Four gloved fingers pull on this grip to close a pair of tin snips, with up to 350 N, in rain and with oily hands. It covers a painted steel channel, open toward the other handle. From the blade bolt's axis, x back and y outward from the centre line, the channel is 12 mm wide with 4 mm outside corners. Its back lies at y = 24.2 at x = 53 and falls inward by 1.2°; its open edges run from (70, 6.1) through (148, 9.7) to (170, 17.8). From x = 170 it tapers to a 4 mm wide end at x = 181. Both walls have a 5.2 mm hole at (96, 13.5). The grip must stay on, keep the hand from sliding forward, and reach no further out than y = 37, so that the tool fits its pocket. The tool is yellow, and 100,000 are made a year.

Wet gloves need a soft surface, and the grip has to stretch over the channel, so I mould it in yellow TPE. A long core forms the room for the handle and draws out at the mouth. It tapers by 0.6° a side, which eases withdrawal and leaves the grip 0.9 mm tight on each side where the handle's tail begins.

A pip in each cheek, about 0.4 mm proud, drops into the 5.2 mm hole. Friction and the pips hold the grip without glue, though the pull-off force has to be tested.

The guard stands at x = 113 and reaches y = 33.4, about 7 mm above the grip and inside the 37 mm limit. Behind it, two hollows 23 mm apart and under 2 mm deep locate the fingers without fixing their place. The sides are 2.3 mm thick at the mouth, and the section shrinks toward the tip with the handle's tail.

CAD program (FreeCAD, mm):

```python
"""Finger grip."""

from math import cos, radians, sin, tan

import FreeCAD as App
import Part
from FreeCAD import Vector

PIN_HOLE = 5.2
SHEET, WIDTH = 2, 12
BEND_R = 2  # the rounded back is two bends with a flat between them
BACK, BACK_SLOPE = (53, 24.2), -1.2  # the outside of the channel's back
BACK_L, TAIL_L = 128, 11  # the tail tapers through the bends to the flat of the back, and reaches into the grip's tip
LIP = [(70, 6.1, 10), (148, 9.7, 30)]  # inside the grip
TAIL_HOLE = (96, 13.5)  # takes the grip's pips; the handle is also hung for painting by it
FINGER = [(85.5, 4.8, 26, 8.3, 1), (88, 4.8, 25.9, 8.3, 1), (92, 4.8, 25.7, 8.3, 1), (99, 4.8, 25.6, 8.4, 1), (108, 4.9, 26.6, 8.5, 1),
          (118, 5.1, 26.4, 8.6, 1), (128, 5.4, 26.5, 8.6, 1), (139, 5.8, 24.8, 8.5, 0.95), (151, 6.5, 26.6, 8.4, 0.9), (162, 7.6, 25.2, 8.1, 0.8),
          (172, 9.5, 26.3, 7.7, 0.7), (181, 12, 26.5, 6.4, 0.65), (187.5, 15, 24.8, 4.7, 0.6), (190.8, 18, 22.5, 2.4, 0.55), (191.3, 19, 21.4, 1.2, 0.55)]
MOUTH_ROUND = 0.8
FINGER_GUARD = 113
GUARD = [(20, 10, 7), (24.5, 6.2, 7.2), (27.3, 3.7, 7.5), (29.8, 3, 7.3), (32, 2.5, 6.4), (33.4, 1, 3.8)]  # y, half length, half thickness
CORE_DRAFT = 0.6  # the room in a grip tapers from its mouth, to 0.9 tight a side at the handle's tail
CORE_LIP = (6.8, 9.7, 15, 19)  # its inner side at the mouth, at the bend of the lip, and where the tail begins and ends
PIP_H, PIP_TAPER = 0.5, 30  # a pip in each cheek drops into the handle's tail hole and keeps the grip on
HALF, OUTER_R = WIDTH / 2, BEND_R + SHEET
MAX_DEGREE = 8  # of the lofted surfaces


def polar(centre, length, angle):
    return centre[0] + length * cos(radians(angle)), centre[1] + length * sin(radians(angle))


def on_back(along):
    return polar(BACK, along, BACK_SLOPE)


def back_y(x):
    return BACK[1] + (x - BACK[0]) * tan(radians(BACK_SLOPE))


def outline(x, inner, outer, half, r, inner_r=0.3):
    """A section of the core across X: a rectangle with rounded corners."""
    corners = [
        (outer - r, r - half, r, -45),
        (outer - r, half - r, r, 45),
        (inner + inner_r, half - inner_r, inner_r, 135),
        (inner + inner_r, inner_r - half, inner_r, 225),
    ]
    edges = []
    start = Vector(x, inner + inner_r, -half)
    for y, z, radius, angle in corners:
        first, middle, last = [Vector(x, *polar((y, z), radius, angle + turn)) for turn in (-45, 0, 45)]
        edges.append(Part.LineSegment(start, first).toShape())
        edges.append(Part.Arc(first, middle, last).toShape())
        start = last
    return Part.Wire(edges)


def quadrant(x, side, crown, high, full, lean):
    """A quarter of a section across X, from its side on Z = 0 to its crown. full: 0.55 is an ellipse, 1 nearly square."""
    points = [(x, side, 0), (x, side + lean * (crown - side), full * high), (x, crown + full * (side - crown) * (1 - lean), high), (x, crown, high)]
    curve = Part.BezierCurve()
    curve.setPoles([Vector(*p) for p in points])
    return curve.toShape()


def grip_section(x, inner, outer, half, full):
    crown = inner + 0.4 * (outer - inner)
    sides = [(inner, full), (outer, min(full, 0.7))]
    return Part.Wire([quadrant(x, side, crown, high, k, 0.03) for high in (half, -half) for side, k in sides])


def guard_section(x, y, long, half):
    """An ellipse across Y, begun at an end of its major axis."""
    centre = Vector(x, y, 0)
    if long > half:
        major, minor = Vector(long, 0, 0), Vector(0, 0, half)
    else:
        major, minor = Vector(0, 0, half), Vector(-long, 0, 0)
    return Part.Wire([Part.Ellipse(centre + major, centre + minor, centre).toShape()])


def grip_core():
    """The room for the handle. It ends with the handle's tail."""
    mouth, tail, end = FINGER[0][0] - 1, on_back(BACK_L - TAIL_L)[0], on_back(BACK_L)[0]
    rows = [(x, y, back_y(x), HALF - (x - mouth) * tan(radians(CORE_DRAFT)), OUTER_R) for x, y in zip((mouth, LIP[1][0], tail), CORE_LIP)]
    rows.append((end, CORE_LIP[-1], back_y(end), HALF - OUTER_R, 0.5))
    core = Part.makeLoft([outline(*row) for row in rows], True, True)
    pip_r = PIN_HOLE / 2
    for side in (1, -1):
        pip = Part.makeCone(pip_r, pip_r - PIP_H * tan(radians(PIP_TAPER)), PIP_H, Vector(*TAIL_HOLE, side * HALF), Vector(0, 0, -side))
        core = core.cut(pip)
    return core


def grip_outside(rows, guard):
    body = Part.makeLoft([grip_section(*row) for row in rows], True, False, False, MAX_DEGREE)
    mouth = min(body.Faces, key=lambda face: face.CenterOfMass.x)
    body = body.makeFillet(MOUTH_ROUND, mouth.Edges)
    ellipses = [guard_section(guard, y, long, half) for y, long, half in GUARD]
    return body.fuse(Part.makeLoft(ellipses, True, False, False, MAX_DEGREE))


result = grip_outside(FINGER, FINGER_GUARD).cut(grip_core())
Part.show(result)
```
